This piece closes the side of a pool robot's track unit and keeps the rear wheel on. Datum: the front wheel's axis at the track's inner edge; x toward the front along the line of both axes, z outward, in mm.

- Rear wheel: axis at x -368.1. Its fixed stub ends at z 40 and takes a screw from behind. Its hub, 27.6 across with a 22.7 bore, ends at z 39.7.
- Both wheels turn, up to z 45. The track runs outside radii of 66.4 (front) and 40.3 (rear).
- A disc of 126 diameter turns with the front wheel, its edge at z 52.4. Nothing fixed may stand farther out than its crest, z 56.5.
- The frame offers a tube at x -84, bored about 10.2 and ending at z 49, and two sprung hooks at x -90, y ±39.3, with barbs from z 40 to 45 that point away from each other.

Expect knocks against pool walls, sun and chlorine. 40,000 a year, two per robot.

The cover is an ASA moulding, for sun and knocks, with a 2.5 mm skin.

Its outline follows both wheels at radii of 64.5 and 37.5 mm, inside the track. It starts at z 46.6, which leaves 1.6 mm to the turning wheels. A hole of 117 mm lets the front wheel's disc through; the disc's edge laps over the cover by 4.5 mm and stands 0.9 mm off it. The roof rises by 4 mm toward the rear, to z 55.5, still inside the disc's crest.

At the rear a boss lands on the stub's end and takes the screw from behind, so no screw head shows. A ring round it ends at z 40.1, 0.4 mm from the wheel's hub. That ring keeps the wheel on, so no separate retainer is needed.

Just behind the large hole a hollow spigot enters the frame's tube and locates the cover. Two loops, 1.7 mm thick, snap over the hooks. Side cores open their windows.

The part in CadQuery (millimetres):

```python
"""Side cover."""

from math import hypot, pi, radians, tan
import cadquery as cq

WIDTH = 419
LEFT, RIGHT = 1, -1
SIDES = (LEFT, RIGHT)
PILOT = {2.9: 2.3, 3.5: 2.8, 4.2: 3.4}
BOSS = {2.9: 6.2, 3.5: 7.4, 4.2: 8.6}
TRACK_Y = 153
CLEATS, CLEAT_PITCH, CLEAT_H, BELT = 66, 16.4, 4, 3  # the pitch is that of the fitted track, and twice that of the wheels' ribs
TOOTH_PITCH = CLEAT_PITCH / 2
BIG_RIBS = 52
SMALL_RIBS = 32
BIG_R, SMALL_R = (ribs * TOOTH_PITCH / (2 * pi) for ribs in (BIG_RIBS, SMALL_RIBS))
BIG_Z, SMALL_Z = (r + BELT / 2 + CLEAT_H for r in (BIG_R, SMALL_R))
HALF_RUNS = (CLEATS * CLEAT_PITCH - pi * (BIG_R + SMALL_R)) / 2
WHEELBASE = HALF_RUNS - (BIG_R - SMALL_R) ** 2 / HALF_RUNS
CENTRES = hypot(WHEELBASE, BIG_Z - SMALL_Z)
STUB_Z1 = 40
COVER_R, COVER_TAIL_R, COVER_Z0, COVER_Z, COVER_T = 64.5, 37.5, 46.6, 51.5, 2.5  # the wheels' pale rims show between cover and track
RIDGE_H, RIDGE_END, COVER_HOLE_R = 4, -100, 58.5
DISC_Z = WIDTH / 2 - TRACK_Y
HOOK_X, HOOK_Y, HOOK_Z, PEG_X = -90, 39.3, 40, -84  # clips and peg of the side cover


def block(x0, x1, y0, y1, z0, z1, draft):
    """A rib or pad with these sizes at z1, which draft makes larger toward z0."""
    dx, dy, g = abs(x1 - x0), abs(y1 - y0), abs(z1 - z0) * tan(radians(draft))
    return (
        cq.Workplane("XY", origin=((x0 + x1) / 2, (y0 + y1) / 2, z0))
        .rect(dx + 2 * g, dy + 2 * g)
        .workplane(offset=z1 - z0)
        .rect(dx, dy)
        .loft(ruled=True)
    )


def post(x, y, z0, z1, d, draft=0.7):
    """A boss or core pin of diameter d at z1, which draft makes larger toward z0; with a negative draft, d holds at z0."""
    h = abs(z1 - z0)
    taper = h * tan(radians(draft))
    way = cq.Vector(0, 0, 1 if z1 > z0 else -1)
    return cq.Workplane(obj=cq.Solid.makeCone(d / 2 + max(taper, 0), d / 2 + min(taper, 0), h, cq.Vector(x, y, z0), way))


def pilot(x, y, mouth, floor, size):
    """The cored hole for a thread-forming screw, with its lead-in."""
    way = 1 if floor > mouth else -1
    return post(x, y, mouth, floor, PILOT[size], -0.6).union(post(x, y, mouth - way, mouth + way * 0.5, PILOT[size] - 0.1, 35))


def cover_body(wall=0.0):
    """The side cover as a solid, or the room in it: a rim, and a low roof that runs out toward the large wheel."""
    low, top = COVER_Z0 - bool(wall), COVER_Z - wall

    def profile(x, ridge, s=1):
        r = COVER_R + (COVER_R - COVER_TAIL_R) * x / CENTRES - wall
        return [(s * r, low), (s * (r - 0.08), top - 0.9), (s * (r - 1.1), top), (0, top + ridge)]

    def section(x, ridge):
        points = profile(x, ridge) + profile(x, ridge, -1)[2::-1]
        return cq.Wire.makePolygon([cq.Vector(x, y, z) for y, z in points], close=True)

    stations = ((-CENTRES, RIDGE_H), (RIDGE_END, 0), (0, 0))
    tail, front = (cq.Solid.makeLoft([section(*a), section(*b)], True) for a, b in zip(stations, stations[1:]))
    body = cq.Workplane(obj=tail).union(cq.Workplane(obj=front))
    for (x, ridge), s in zip(stations[::2], SIDES):
        end = (
            cq.Workplane("YZ", origin=(x, 0, 0))
            .polyline([*profile(x, ridge, s), (0, low)])
            .close()
            .revolve(180, (0, 0, 0), (0, 1, 0))
        )
        body = body.union(end)
    return body


under = COVER_Z - COVER_T
cover = (
    cover_body()
    .cut(cover_body(COVER_T))
    .cut(cq.Workplane("XY", origin=(0, 0, COVER_Z0)).circle(COVER_HOLE_R).extrude(DISC_Z - COVER_Z0))
)

# boss and thrust ring at the small wheel, locating spigot and loops for the frame's hooks
thrust_ring = post(-CENTRES, 0, under + RIDGE_H + 0.2, STUB_Z1 + 0.1, 26.5).cut(post(-CENTRES, 0, STUB_Z1, DISC_Z, 22.6))
spigot = post(PEG_X, 0, under + 0.5, under - 5, 9.7, 2).cut(post(PEG_X, 0, under - 6, under, 6.2, 1))
cover = (
    cover.union(post(-CENTRES, 0, under + RIDGE_H, STUB_Z1, BOSS[3.5]))
    .union(thrust_ring)
    .cut(pilot(-CENTRES, 0, STUB_Z1, under + RIDGE_H - 1, 3.5))
    .union(spigot)
)
for s in SIDES:
    loop = block(HOOK_X - 9, HOOK_X + 9, s * (HOOK_Y + 0.1), s * (HOOK_Y + 1.8), under + 0.5, HOOK_Z - 4, 0.6)
    slot = cq.Workplane("XY", origin=(HOOK_X, s * (HOOK_Y + 1), HOOK_Z - 0.1)).box(11.2, 4, 5.1, centered=(True, True, False))
    cover = cover.union(loop).cut(slot)

result = cover
```
